A robot's column must turn past a full circle and then stop hard, 186° either way from straight ahead, and this loose part passes the stopping force from column to base. Measured from the turning axis and from the shoulder it rests on, it runs round a fixed nose of 356 mm diameter under the column's face 20.5 mm above; a 24 mm dog on the column's front, at radius 209 mm, hangs down to 4.5 mm above the shoulder, and two fixed posts, 36 mm across and 18.5 mm high, stand at radius 241 mm, 24.5° either side of the rear. The drive can push with 14.3 kNm; 1,500 are needed a year.

Dog and posts pass each other at different radii, so a lug that reaches both must carry the force while swinging with the dog. The part is a flat ring with one lug, laser-cut from 25 mm plate of quenched and tempered steel with at least 1,100 MPa yield, milled on both faces to 20 mm and blackened, which leaves 0.5 mm under the column. Plate of 20 mm as rolled wouldn't keep that gap: it may come 1 mm too thick, and bowed, and the ring would jam. Milled to 20 mm within 0.1 and flat within 0.2, the ring takes up 20.3 mm at worst, and 0.2 mm is left.

The bore of 356.6 mm turns freely on the nose. The outside of 390 mm clears the dog by 2 mm, and the lug reaches to 258 mm radius, across the posts.

Its width sets both travel and strength. At 42 mm the lug swings 15.2° before it meets a post, and the column stops at 186.1°. The dog pushes with 69 kN and the post answers with 60 kN further out, which bends the lug most where the dog touches it, with 1.89 kNm. Over 20 x 42²/6 = 5,880 mm³ that is 321 MPa, against a yield of 1,100. A 30 mm lug would see about 630, which this steel bears too, but it would let the column run on to 189.2°.

It is the ring beside the lug that needs such steel. The nose takes only the 9 kN between the two forces, and the lug hands 1.7 kNm to the ring. Shared equally by both sides, that is 0.85 kNm over 20 x 16.7²/6 = 930 mm³, or 920 MPa, and an uneven share may bring the worse side to about 1,040. S355 would yield at 345, and the dog leaves no room for a wider ring, so only the stronger steel will do. Its 1,100 MPa leave the worse side about 60 in hand.

All this is for the drive's steady push. When the column runs in at its full 86° a second, a payload of 210 kg at 2.7 m alone brings 1.7 kJ, which bends a part of this size for good. Even if all its 445,000 mm³ were strained to yield, each would hold only 1,100²/(2 x 210,000) = 2.9 N mm, together 1.3 kJ. The stronger steel also stretches only about half as far as S355 before it breaks. Whether it still stops the column must be tried at full speed and load before the robot is released, and ring, dog and posts must be replaced after every such hit. The lead engineer must choose whether a stop that one hit uses up will do, or whether column and base must make room for buffers.

The model holds only the ring's shape, and names the plate, its limits and the steel in a note.

The model, in build123d:

```python
"""Trailing ring."""

import math
from functools import cache
from build123d import *

CASE_NOSE = (356, 23.5)
TRAILING_RING = (390, 20, 258, 42)  # outside, thickness, the lug's reach and width
HERE = Location()
CUT, ASIDE = Mode.SUBTRACT, Mode.PRIVATE


def polar(r, angle):
    return r * math.cos(math.radians(angle)), r * math.sin(math.radians(angle))


def up(z):
    return Pos(0, 0, z)


def spin(angle):
    return Rot(0, 0, angle)


def outline(points):
    """A sketch through corners (x, y) or (x, y, radius)."""
    corners, turns = [Vector(p[0], p[1]) for p in points], []
    for k, here in enumerate(corners):
        if len(points[k]) < 3:
            turns.append([here])
            continue
        a, b = (corners[k - 1] - here).normalized(), (corners[(k + 1) % len(corners)] - here).normalized()
        radius, half = points[k][2], math.radians(a.get_angle(b)) / 2
        turns.append([here + a * (radius / math.tan(half)), here + (a + b).normalized() * (radius / math.sin(half) - radius), here + b * (radius / math.tan(half))])
    edges = []
    for turn, following in zip(turns, turns[1:] + turns[:1]):
        edges += [Edge.make_three_point_arc(*turn)] if len(turn) > 1 else []
        edges.append(Edge.make_line(turn[-1], following[0]))
    return Face(Wire(edges))


def disc(d):
    return Face(Wire.make_circle(d / 2))


def pad(sketch, z0, z1, on=HERE, mode=Mode.ADD, taper=0):
    """Extrudes a sketch, or a list of corners, from z0 to z1 of that place."""
    face = outline(sketch) if isinstance(sketch, list) else sketch
    face = face if face.normal_at().Z * (z1 - z0) > 0 else -face
    return extrude(on * up(z0) * face, abs(z1 - z0), taper=taper, mode=mode)


def turned(profile, on=HERE, mode=Mode.ADD, angles=(0, 360)):
    """Revolves corners (r, z) or (r, z, radius) about the z of that place."""
    return revolve(on * spin(angles[0]) * Rot(90, 0, 0) * outline(profile), Axis(on), angles[1] - angles[0], mode=mode)


LEAD_IN = 0.6


def machine(seats=(), holes=()):
    """Cuts seats and holes from the piece in hand."""
    for seat in seats:
        r = seat.d / 2
        lead = [(r, seat.mouth - LEAD_IN), (r + LEAD_IN + 0.2, seat.mouth + 0.2), (r, seat.mouth + 0.2)] if seat.mouth else []
        turned([(seat.inner / 2, 0), (r, 0), *lead, (r, seat.height), (seat.inner / 2, seat.height)], seat.at, CUT)
    for flat in (True, False):
        drills = []
        for hole in (h for h in holes if h.flat == flat):
            r, mouth = hole.d / 2, max(hole.d, hole.tap) / 2
            sink = [(hole.sink / 2, 0), (mouth, mouth - hole.sink / 2)] if hole.sink else [(mouth, 0)]
            thread = [(mouth, -hole.thread), (r, -hole.thread)] if hole.tap else []
            drills.append(turned([(0, 0), *sink, *thread, (r, -hole.depth), (0, -hole.depth - (0 if flat else 0.6 * r))], hole.at, ASIDE).solid())
        if drills:
            add(drills, mode=CUT)


def pierced(sketch, *groups):
    """The sketch with holes: each group is a diameter, or a sketch, and its places."""
    return (sketch - [Pos(place.position.X, place.position.Y) * (hole if isinstance(hole, Face) else disc(hole)) for hole, places in groups for place in places]).face()


def flat_piece(sketch, thickness, holes=()):
    with BuildPart() as piece:
        pad(sketch, 0, thickness)
        machine(holes=holes)
    return piece.part


def trailing_ring_sketch():
    d, _, reach, width = TRAILING_RING
    r, flare = d / 2, 12
    lug = outline([polar(r - 8, -flare), (r + 1, -width / 2, 2), (reach, -width / 2, 4), (reach, width / 2, 4), (r + 1, width / 2, 2), polar(r - 8, flare)])
    return pierced((disc(d) + lug).face(), (CASE_NOSE[0] + 0.6, [HERE]))


@cache
def make_trailing_ring():
    """From 25 mm plate, both faces milled: 20 within 0.1, flat within 0.2. Quenched and tempered steel, yield at least 1,100 MPa."""
    return flat_piece(trailing_ring_sketch(), TRAILING_RING[1])


result = make_trailing_ring()
```
